Four of these, 4,000 a year, hold the 12.7 mm sealing glass in a vacuum oven's door, one at each corner, and let it slide 4 mm along fixed screws and tilt slightly to find its gasket. The glass corners are cut off at 45° over 34 mm; from the middle of that cut, a screw with an 8 mm shoulder and a 13 mm head on the chamber side stands 13 mm outward, the gasket begins 12.5 mm inward on the chamber face, and the door's liner lies 4.6 mm from the glass's other face. Silicone 1.5 mm thick must part the glass from anything hard, the cut may lie 2 mm nearer or farther, and a spring round the screw, 13 mm across and at least 18 mm long when fitted, pushes from the liner toward the chamber with 28 N.

The clip must grip a corner of glass without touching it and ride loosely on a screw. I make it from 1.5 mm DC01 steel, zinc plated. Two fingers fold round the glass and back under the plate, so it is formed over a mandrel that fills the glass's place.

The gap inside is 15.7 mm: 12.7 mm of glass and two 1.5 mm layers of silicone. Behind the cut edge I leave 3.5 mm, which is the silicone plus 2 mm for the glass's size. Plate and fingers lap the glass by 10 mm, and the plate stays 2.5 mm clear of the gasket.

The ear lies on the chamber side, because that leaves the spring 4.6 + 12.7 + 1.5 = 18.8 mm. Its 9.5 mm hole gives 0.75 mm round the shoulder, so the pane can tilt, and the 13 mm head still catches it. The ear is 16 mm wide and sees 28 × 11 / (16 × 1.5² / 6) = 51 MPa.

CAD program (FreeCAD, mm):

```python
"""Pane clip. Two fingers fold round a corner of the glass; the ear between them rides on the stud."""

import math

import FreeCAD as App
import Part
from FreeCAD import Vector

PANE_T = 12.7
CLIP_W, CLIP_T, CLIP_LAP, CLIP_EAR, CLIP_STUD, CLIP_HOLE = 34, 1.5, 10, 16, 13, 9.5  # the silicone on the glass is as thick as the steel
CLIP_BED = 3.5  # the clips are bonded in a jig that has the studs' places; this bed takes up 2 mm either way in the glass's size


def flange(length, height, t):
    """A square bend of radius t and its flange: the outside corner lies along y, the sheet runs to -x, the flange to -z."""
    def at(x, z):
        return Vector(x, -length / 2, z)

    outer = -2 * t + 2 * t * math.sqrt(0.5)
    inner = -2 * t + t * math.sqrt(0.5)
    profile = Part.Wire([
        Part.Arc(at(-2 * t, 0), at(outer, outer), at(0, -2 * t)).toShape(),
        Part.LineSegment(at(0, -2 * t), at(0, -height)).toShape(),
        Part.LineSegment(at(0, -height), at(-t, -height)).toShape(),
        Part.LineSegment(at(-t, -height), at(-t, -2 * t)).toShape(),
        Part.Arc(at(-t, -2 * t), at(inner, inner), at(-2 * t, -t)).toShape(),
        Part.LineSegment(at(-2 * t, -t), at(-2 * t, 0)).toShape(),
    ])
    return Part.Face(profile).extrude(Vector(0, length, 0))


t = CLIP_T
finger, lap = (CLIP_W - CLIP_EAR) / 2 - t, CLIP_LAP + CLIP_BED - t

pad = Part.makeBox(lap, CLIP_W, t, Vector(CLIP_BED - t - lap, -CLIP_W / 2, t))

r = CLIP_EAR / 2
outline = Part.Wire([
    Part.LineSegment(Vector(0, -r, t), Vector(CLIP_STUD, -r, t)).toShape(),
    Part.Arc(Vector(CLIP_STUD, -r, t), Vector(CLIP_STUD + r, 0, t), Vector(CLIP_STUD, r, t)).toShape(),
    Part.LineSegment(Vector(CLIP_STUD, r, t), Vector(0, r, t)).toShape(),
    Part.LineSegment(Vector(0, r, t), Vector(0, -r, t)).toShape(),
])
ear = Part.Face(outline).extrude(Vector(0, 0, t))
ear = ear.cut(Part.makeCylinder(CLIP_HOLE / 2, 3 * t, Vector(CLIP_STUD, 0, 0)))

bends = []
for y in (-(CLIP_W - finger) / 2, (CLIP_W - finger) / 2):
    upper = flange(finger, PANE_T + 2 * t, t)
    bends.append(upper.translated(Vector(CLIP_BED + t, y, 2 * t)))
    lower = flange(finger, lap + 2 * t, t).rotated(Vector(0, 0, 0), Vector(0, 1, 0), 90)
    bends.append(lower.translated(Vector(CLIP_BED + t, y, -PANE_T - 2 * t)))

result = pad.multiFuse([ear] + bends).removeSplitter()
Part.show(result)
```
